A slide's table plate sits above a fixed cover. This cheek carries one side down to the lower carriage. Datum: its lower outer edge at mid-length; y outward, z up.
- Plate: 254 mm long, underside z 52.5; its spigot ends at y −3, x ±123, its lip's underside is at z 62.5. M6 threads at x ±48/±93, y −8. Lifting eyes come 5 mm through at x ±71/±107, y −19.
- Cover skirt: lower edge y −17, z 20.5, leaning in 15°; keep 2 mm off.
- Scrapers on the plate's ends: x ±123 to ±127, out to y −17, z 53 to 62.
- Lower carriage: side y −16, top z 11.5 out to there from y −28; M5 threads x ±71/±107, z 6.5; 6 mm dowel x 89, y −21.5, 5 mm proud.
- Port insert: 55.6 wide, 8 thick, centred x −10, M3 at x −33/13, z 41.5. Three 4 mm lines reach it below the skirt.
- Grease nipple x 30, z 6.5; 15 mm gun.
- Up to 1,500 N down.
- 300 yearly.

The cheek has to hook round the skirt: down outside it, then inward beneath. A 5.5 mm tongue rests on the lower carriage and carries the load, so the side screws only clamp. A 3 mm radius groove clears the skirt's edge and leaves 13 mm of wall there, and 5 mm behind the port insert, plenty for 1,500 N in aluminium.

I mill it from flat bar, tumble it because hands touch it, and paint it with the fork, the threads and the seats for plate and lower carriage masked: 0.05 mm of paint on each flank would close the fork to 5.94 mm. The plate's M6 screws go up from below, with their heads in counterbores 9 mm deep, so the table stays clear. The top rim ends 0.3 mm under the plate's lip, which makes the plate seat on its underside. Pockets 6 mm deep make room for the lifting eyes.

A 56 mm channel takes the port insert, and a 38 mm wide opening below lets the lines through. The arch at the nipple is 18 mm wide for the 15 mm gun. A 6.04 mm fork fits over the dowel and fixes the cheek lengthwise.

The part in build123d (millimetres):

```python
"""Far cheek."""

from math import cos, radians, tan
from typing import NamedTuple
from build123d import *

COVER_Z = 110
COVER_W = 220
SKIRT_ANGLE = 15
CARRIAGE_L, CARRIAGE_W, HEIGHT = 254, 270, 125
PLATE_T = 12
PLATE_Z = HEIGHT - PLATE_T
LIP_T, SEAT_L, SEAT_W, SEAT_R, SEAT_PLAY = 2, 246, 264, 6, 0.3  # the plate is let into the cheeks
TOOL_X, TOOL_Y = (71, 107), (84, 116)
EYE_ROOM_W, EYE_ROOM_D = 12, 6  # in the cheeks under the outer threads, for the 17 mm shank of a DIN 580 M10 lifting eye
NOTCH_X = -10
NOTCH_W = 56
NOTCH_D = 8
CHEEK_Y, CHEEK_Z = CARRIAGE_W / 2, 60.5
CHEEK_GAP = 2  # round the skirt
GROOVE_Y, GROOVE_Z, GROOVE_R = 119, 80.5, 3  # clears the skirt's edge
TONGUE_Y, LEDGE_Z = 108, 72  # the cheek's tongue rests on the lower carriage
ARCH_Z, ARCH_W, ARCH_D = 65.5, 14, 7.5
CHEEK_SCREW_Z = 67
ARCH_X = [s * x for s in (-1, 1) for x in TOOL_X]
BRIDGE_SCREW_X, BRIDGE_SCREW_Y, BRIDGE_SCREW_Z = (-93, -48, 48, 93), 127, 69.5  # up through the cheeks
TONGUE_DOWEL, CHEEK_LEAD = (89, 113.5), 1
STRIP_W = 236
SLIDER_Y = 119
WAY_W, WAY_Z = 38, 76  # way for hoses and cable through the far cheek
INSERT_SCREW_X, INSERT_SCREW_Z = 23, 102
GREASE_X, GREASE_Z, GUN_ROOM, GUN_DEPTH = 30, 67, 18, 17  # the nipple stands in an arch of the far cheek that takes a DIN 71412 coupler of 15 mm
PITCH = {2.5: 0.45, 3: 0.5, 4: 0.7, 5: 0.8, 6: 1, 8: 1.25, 10: 1.5}
CLEARANCE = {2.5: 2.9, 3: 3.4, 4: 4.5, 5: 5.5, 6: 6.6, 10: 11}
COUNTERBORE = {5: 10, 6: 11, 10: 18}
DRILL_POINT = 140
Y = Vector(0, 1, 0)
Z = Vector(0, 0, 1)


class Drilling(NamedTuple):
    """One kind of hole. Depths count from the face; core is the drill ahead of a tap or reamer, and mouth the diameter of the lead-in or countersink."""
    kind: str
    d: float
    depth: float
    core: float
    core_depth: float
    mouth: float
    through: bool
    head: float = 0
    head_depth: float = 0
    pitch: float = 0


class Pattern(NamedTuple):
    """Holes of one kind at points on a face that looks along way."""
    hole: Drilling
    way: Vector
    points: list


def tapped(m, depth, through=False, pitch=0):
    pitch = pitch or PITCH[m]
    return Drilling("tap", m, depth, round((m - pitch) * 20) / 20, depth + (0 if through else 2 * pitch), m + 0.6, through, pitch=pitch)


def drilled(d, depth, through=True):
    return Drilling("drill", d, depth, d, depth, d + 0.6, through)


def counterbored(m, depth, head_depth):
    return Drilling("drill", CLEARANCE[m], depth, CLEARANCE[m], depth, COUNTERBORE[m] + 0.6, True, COUNTERBORE[m], head_depth)


class Turned(BasePartObject):
    """A body of revolution about z through (diameter, z) corners."""
    _applies_to = [BuildPart._tag]

    def __init__(self, *corners, mode=Mode.ADD):
        outline = Wire.make_polygon([(d / 2, 0, z) for d, z in dict.fromkeys(corners)])
        super().__init__(Solid.revolve(Face(outline), 360, Axis.Z), mode=mode)


def facing(way, points):
    return Locations(*[Plane(origin=p, z_dir=way) for p in points])


def drill(*patterns):
    """Cuts hole patterns in the piece that is being built."""
    for h, way, points in patterns:
        top = h.head or h.d
        corners = [(0, 0), (h.mouth, 0), (top, (top - h.mouth) / 2)]
        if h.head:
            corners += [(h.head, -h.head_depth), (h.d, -h.head_depth)]
        corners += [(h.d, -h.depth)]
        if h.through:
            corners += [(0, -h.depth)]
        else:
            corners += [(h.core, -h.depth), (h.core, -h.core_depth), (0, -h.core_depth - h.core / 2 / tan(radians(DRILL_POINT / 2)))]
        with facing(way, points):
            Turned(*corners, mode=Mode.SUBTRACT)


def outline(corners):
    """A face through (u, v) or (u, v, radius) corners."""
    with BuildSketch(mode=Mode.PRIVATE) as sketch:
        area = sum(a[0] * b[1] - a[1] * b[0] for a, b in zip(corners, corners[1:] + corners[:1]))
        Polygon(*[c[:2] for c in corners][::1 if area > 0 else -1], align=None)
        for u, v, *radius in corners:
            if radius and radius[0]:
                fillet(sketch.vertices().sort_by_distance((u, v, 0))[0], radius[0])
    return sketch.sketch


def skirt_y(z, gap=0):
    """The cover's flank at height z, moved outward by gap."""
    return COVER_W / 2 + (COVER_Z - z) * tan(radians(SKIRT_ANGLE)) + gap / cos(radians(SKIRT_ANGLE))


LOW = (Align.CENTER, Align.CENTER, Align.MIN)
DOWEL_D = 6
DOWEL_PLAY = 0.04
DOWEL_SLOT = DOWEL_D + DOWEL_PLAY  # locates one way and lets the piece be set the other way
NOTCH_Y = CHEEK_Y - NOTCH_D


def in_cheek(y, z):
    """A point of the carriage's section, from the cheek's lower outer edge."""
    return y - CHEEK_Y, z - CHEEK_Z


CHEEK_TOP = HEIGHT - LIP_T - SEAT_PLAY
RIM_Y = STRIP_W / 2 + 0.5
TONGUE_TOP = GROOVE_Z - GROOVE_R
CHEEK_OUTLINE = [in_cheek(*p) for p in [
    (CHEEK_Y, CHEEK_Z), (CHEEK_Y, CHEEK_TOP), (RIM_Y, CHEEK_TOP), (RIM_Y, PLATE_Z), (skirt_y(PLATE_Z, CHEEK_GAP), PLATE_Z),
    (skirt_y(GROOVE_Z + GROOVE_R, CHEEK_GAP), GROOVE_Z + GROOVE_R), (skirt_y(GROOVE_Z + GROOVE_R, CHEEK_GAP), TONGUE_TOP),
    (TONGUE_Y, TONGUE_TOP), (TONGUE_Y, LEDGE_Z), (SLIDER_Y, LEDGE_Z), (SLIDER_Y, CHEEK_Z + CHEEK_LEAD), (SLIDER_Y + CHEEK_LEAD, CHEEK_Z)]]
CHEEK_HOLES = {
    "side screws": Pattern(drilled(CLEARANCE[5], CHEEK_Y - ARCH_D - SLIDER_Y), Y, [(x, *in_cheek(CHEEK_Y - ARCH_D, CHEEK_SCREW_Z)) for x in ARCH_X]),
    "plate screws": Pattern(counterbored(6, PLATE_Z - CHEEK_Z, BRIDGE_SCREW_Z - CHEEK_Z), -Z, [(x, *in_cheek(BRIDGE_SCREW_Y, CHEEK_Z)) for x in BRIDGE_SCREW_X]),
}
FORK_Y = TONGUE_DOWEL[1] + DOWEL_D / 2 + 0.5
INSERT_THREADS = Pattern(tapped(3, 7.5), Y, [(NOTCH_X + s * INSERT_SCREW_X, *in_cheek(NOTCH_Y, INSERT_SCREW_Z)) for s in (-1, 1)])


def cheek_blank():
    """Its outer face looks along +y."""
    with BuildPart() as cheek:
        with BuildSketch(Plane.YZ):
            add(outline(CHEEK_OUTLINE))
            with Locations(in_cheek(GROOVE_Y, GROOVE_Z)):
                Circle(GROOVE_R, mode=Mode.SUBTRACT)
        extrude(amount=CARRIAGE_L / 2, both=True)
        with BuildSketch(Plane.XY.offset(PLATE_Z - CHEEK_Z)):  # seat of the top plate
            with Locations((0, -CHEEK_Y)):
                RectangleRounded(SEAT_L + 2 * SEAT_PLAY, SEAT_W + 2 * SEAT_PLAY, SEAT_R - 0.5)
        extrude(amount=PLATE_T, mode=Mode.SUBTRACT)
        with BuildSketch(Plane.XY.offset(PLATE_Z - CHEEK_Z)):  # room under the outer tooling threads
            with Locations(*[(x, TOOL_Y[1] - CHEEK_Y - EYE_ROOM_W / 2) for x in ARCH_X]):
                SlotCenterToCenter(EYE_ROOM_W, EYE_ROOM_W, rotation=90)
        extrude(amount=-EYE_ROOM_D, mode=Mode.SUBTRACT)
        with BuildSketch(Plane.XZ):  # arches for the side screws
            with Locations(*[(x, 0) for x in ARCH_X]):
                SlotCenterToCenter(2 * (ARCH_Z - CHEEK_Z), ARCH_W, rotation=90)
        extrude(amount=ARCH_D, mode=Mode.SUBTRACT)
        with Locations((TONGUE_DOWEL[0], *in_cheek(FORK_Y, LEDGE_Z))):  # fork over the lower carriage's dowel
            Box(DOWEL_SLOT, FORK_Y - TONGUE_Y, TONGUE_TOP - LEDGE_Z, align=(Align.CENTER, Align.MAX, Align.MIN), mode=Mode.SUBTRACT)
        drill(*CHEEK_HOLES.values())
    return cheek.part


WAY_R = 6

with BuildPart() as cheek:
    add(cheek_blank())
    with Locations((NOTCH_X, 0, 0)):  # channel for the edge insert
        Box(NOTCH_W, 2 * NOTCH_D, HEIGHT - CHEEK_Z, align=LOW, mode=Mode.SUBTRACT)
    with BuildSketch(Plane.XZ):  # way for hoses and cable
        with Locations((NOTCH_X, 0)):
            RectangleRounded(WAY_W, 2 * (WAY_Z - CHEEK_Z), WAY_R)
    extrude(amount=CHEEK_Y - TONGUE_Y, mode=Mode.SUBTRACT)
    with BuildSketch(Plane.XZ):  # arch for the grease gun
        with Locations((GREASE_X, 0)):
            SlotCenterToCenter(2 * (GREASE_Z - CHEEK_Z), GUN_ROOM, rotation=90)
    extrude(amount=GUN_DEPTH, mode=Mode.SUBTRACT)
    drill(INSERT_THREADS)

result = cheek.part
```
